This block carries the contacts of a 32 A, 400 V car plug into the inlet. Measure x from its face and y, z from its axis.

Outline: a D, radius 25.35 mm with its flat 18.15 above the axis at the face, growing to 25.8 and 18.6 at x 33.5. Five power and earth pins stand at (0, 0), (±16, 0), (±8, −13.9), two signal pins at (±8, 11.2). The inlet's sleeves need bores of at least 14.5 and 10 mm, 29 deep.

Pin shanks are 6 and 4 mm, with O-rings at x 32; their collars bear forwards at x 36. A retainer plate lies at x 44.5, with three 2.9 mm screws at (0, 9), (±8, −4.6).

The two-part handle offers a groove round x 39.2, out to 27.85 mm radius, 3.13 mm wide at the parting plane y 0 and narrowing to 2.55 mm at the sides, and ribs of about 24.6 mm inner radius at x 46.2 and 55.5. A 2.2 mm high seal sits at x 43.5 under a 26.3 mm wall. Groove, ribs and wall follow the D: their flats lie 7.2 mm inside these radii at the middle and fall by 1° to both sides. Contacts run warm. 20,000 a year.

The pins run warm and must stay in position, so I take glass-filled, flame-retardant nylon, moulded along the pins' axis.

The bores are 14.5 and 10 mm at their floor and widen by 0.6 mm to the face for draft. Neighbouring bores leave webs of 1.5 mm at the floor but only 0.9 mm at the mouth; the pin pattern allows no more, and these webs are the block's weak spot. Behind the floor, short tubes bored 6.1 and 4.1 mm guide the shanks and seal on their O-rings. The tube ends take the collars.

Six tapered holes core the lumps between the bores from behind and stop at least 3 mm short of the face. Three bosses take the retainer's screws.

The flange tapers from 3 mm at the middle to 2.4 mm at the sides, so it fills a drafted groove in each handle half. The skirt behind it carries the seal and rests in the two ribs.

CAD program (build123d, mm):

```python
"""GBT nose."""

import math
from functools import cache
from build123d import *

DRAFT, RIB_DRAFT = 1, 0.6
LEAN, RIB_LEAN = (math.tan(math.radians(angle)) for angle in (DRAFT, RIB_DRAFT))
PLAY, FIT = 0.1, 0.05
NOSE_R, NOSE_FLAT, NOSE_CORNER = 25.8, 18.6, 6
NOSE_TAPER, NOSE_L = 0.45, 33.5
NOSE_NECK = {"Type 2": 10.5, "GBT": 0}  # behind the mating length: it keeps the handle off the socket's rim and lid
POWER_BORE, SIGNAL_BORE, BORE_DEPTH = 14.5, 10, 29
POWER = {"L1": (-16, 0), "L2": (-8, -13.9), "L3": (8, -13.9), "N": (16, 0)}
LARGE = {**POWER, "PE": (0, 0)}
SMALL = {"CP": (8, 11.2), "code": (-8, 11.2)}  # code: PP at the station, CC at the car
DIMPLES, DIMPLE_D = [(17.3, 11.3), (-17.3, 11.3), (0, -21.3)], 3.2
LOCK_X, LOCK_L, LOCK_W = 9.5, 10, 6
LOCK_SIDE_Y, LOCK_SIDE_Z, LOCK_TOP_Z = 17.5, -11.5, 15.5
LABEL_X, LABEL = 36, (10, 22)
NOSE_FLOOR, NOSE_END, NOSE_INSIDE = 31.5, 57, -3.3
FLANGE_X, FLANGE_T, FLANGE_OUT = 38, 2.4, 2
GATE_FLAT = 0.2 - NOSE_R - FLANGE_OUT  # sinks the gate's scar under the flange's rim
SKIRT_TAPER = 0.2
SEAL_X = 43.5
SEAL_SEAT = -1.2
TUBE_WALL = 1.5
PLATE_X = 44.5
NOSE_SCREWS = [(0, 9), (8, -4.6), (-8, -4.6)]
PILOT_D = 2.5
BOSS_D = 6
POWER_PIN, SIGNAL_PIN = (6, 6, 7.8, 6, 3.8, 6.4), (3, 4, 5.8, 2.2, 1.2, 3.6)
COLLAR_X = 36
WALL = 3


def across(x):
    return Plane.YZ.offset(x)


def side(y=0):
    """The side view (x, z) at y; it extrudes towards -y."""
    return Plane.XZ.offset(-y)


def dee(out):
    """The nose's outline, round with a flat, grown by out."""
    r, flat = NOSE_R + out, NOSE_FLAT + out
    half = math.sqrt(r * r - flat * flat)
    with BuildSketch(mode=Mode.PRIVATE) as outline:
        with BuildLine():
            ThreePointArc((-half, flat), (0, -r), (half, flat))
            Line((half, flat), (-half, flat))
        make_face()
        fillet(outline.vertices(), max(NOSE_CORNER + out, 1))
    return outline.face()


def crowned(out):
    """The outline inside the handle: its flat falls to both sides, as the shells' does."""
    with BuildSketch(mode=Mode.PRIVATE) as outline:
        Circle(NOSE_R + out)
        Polygon((0, NOSE_FLAT + out), (-40, NOSE_FLAT + out - 40 * LEAN), (-40, -40), (40, -40), (40, NOSE_FLAT + out - 40 * LEAN), align=None, mode=Mode.INTERSECT)
        fillet([v for v in outline.vertices() if v.Y > 1 and abs(v.X) > 1], NOSE_CORNER + out)
    return outline.face()


def dee_between(start, out0, end, out1, plane=across, outline=dee):
    return Solid.make_loft([plane(start) * outline(out0).outer_wire(), plane(end) * outline(out1).outer_wire()])


def nose_out(x):
    return NOSE_TAPER * (x / NOSE_L - 1)


def pegs(spots, d, start, end, draft=RIB_DRAFT):
    """Cones along x at the spots (y, z), d across at start and narrowing towards end."""
    length = abs(end - start)
    return [Solid.make_cone(d / 2, d / 2 - length * math.tan(math.radians(draft)), length,
                            Plane((start, *spot), z_dir=(end - start, 0, 0))) for spot in spots]


def blade(place, width, thick, start=0, reach=30):
    """A wedge from y = start to start + reach: width by thick at its start, and growing on every side by the rib draft."""
    grow = 2 * abs(reach) * RIB_LEAN
    return place * Solid.make_loft([Wire.make_rect(width, thick, side(start)), Wire.make_rect(width + grow, thick + grow, side(start + reach))])


def flange(play=0):
    """It thins towards both sides, so that it fills the drafted groove of each shell."""
    wedge = blade(Location((FLANGE_X + FLANGE_T / 2, 0, 0), (0, 90, 0)), 70, FLANGE_T + 2 * play, 30, -30)
    return dee_between(NOSE_L, FLANGE_OUT + play, SEAL_X, FLANGE_OUT + play, outline=crowned) & (wedge + wedge.mirror(Plane.XZ))


def skirt(play=0):
    """It carries the seal, and sits in two ribs of the shells."""
    return dee_between(FLANGE_X + 1, SEAL_SEAT + FIT + play, NOSE_END, SEAL_SEAT + FIT - SKIRT_TAPER + play, outline=crowned)


@cache
def make_nose(kind):
    neck, lock_pockets = NOSE_NECK[kind], kind == "Type 2"
    root, end = FLANGE_X + neck + 1, NOSE_END + neck
    with BuildPart() as nose:
        add(dee_between(0, nose_out(0), root, nose_out(root)))
        fillet(nose.faces().sort_by(Axis.X)[0].edges(), 0.6)
        with Locations((neck, 0, 0)):
            add([flange(), skirt()])
        split(bisect_by=Plane.XY.offset(GATE_FLAT))
        add(dee_between(NOSE_FLOOR, NOSE_INSIDE, end, NOSE_INSIDE + (end - NOSE_FLOOR) * RIB_LEAN), mode=Mode.SUBTRACT)
        for spots, bore, pin in ((LARGE.values(), POWER_BORE, POWER_PIN), (SMALL.values(), SIGNAL_BORE, SIGNAL_PIN)):
            add(pegs(spots, pin[1] + 2 * TUBE_WALL + 0.2, NOSE_FLOOR, COLLAR_X))
            add(pegs(spots, bore, BORE_DEPTH, 0, -RIB_DRAFT), mode=Mode.SUBTRACT)
            with BuildSketch(across(BORE_DEPTH)), Locations(*spots):
                Circle((pin[1] + PLAY) / 2)
            extrude(amount=COLLAR_X - BORE_DEPTH, mode=Mode.SUBTRACT)
        mouths = [f.inner_wires()[0].edge() for f in nose.faces().filter_by(Axis.X).filter_by_position(Axis.X, COLLAR_X - PLAY, COLLAR_X + PLAY)]
        chamfer(mouths, 0.3)
        add(pegs(NOSE_SCREWS, BOSS_D + 0.3, NOSE_FLOOR, PLATE_X))
        add(pegs(NOSE_SCREWS, PILOT_D, PLATE_X, NOSE_FLOOR), mode=Mode.SUBTRACT)
        # The block is cored from behind between the bores
        add(pegs(DIMPLES[:2], 5.4, end, WALL) + pegs(DIMPLES[2:], 4.4, end, WALL), mode=Mode.SUBTRACT)
        behind = LOCK_X + LOCK_L / 2 + 2 if lock_pockets else WALL
        add(pegs([(18.5, -10.7), (-18.5, -10.7), (0, 14.3)], 4, end, behind), mode=Mode.SUBTRACT)
        if lock_pockets:
            add(pegs(DIMPLES, DIMPLE_D, 0, 0.6, 5), mode=Mode.SUBTRACT)
            add(nose_pockets(), mode=Mode.SUBTRACT)
    return nose.part


def nose_pockets():
    """Three pockets for the station's locking bolt, and the label's recess."""
    with BuildPart(mode=Mode.PRIVATE) as pockets:
        with BuildSketch(side(-LOCK_SIDE_Y)), Locations((LOCK_X, LOCK_SIDE_Z)):
            RectangleRounded(LOCK_L, LOCK_W, 0.5)
        extrude(amount=10, taper=-1)
        mirror(about=Plane.XZ)
        for z, x, size in ((LOCK_TOP_Z, LOCK_X, (LOCK_L, LOCK_W)), (NOSE_FLAT - 0.6, LABEL_X, LABEL)):
            with BuildSketch(Plane.XY.offset(z)), Locations((x, 0)):
                RectangleRounded(*size, 0.5)
            extrude(amount=5, taper=-1)
    return pockets.part


result = make_nose('GBT')
```
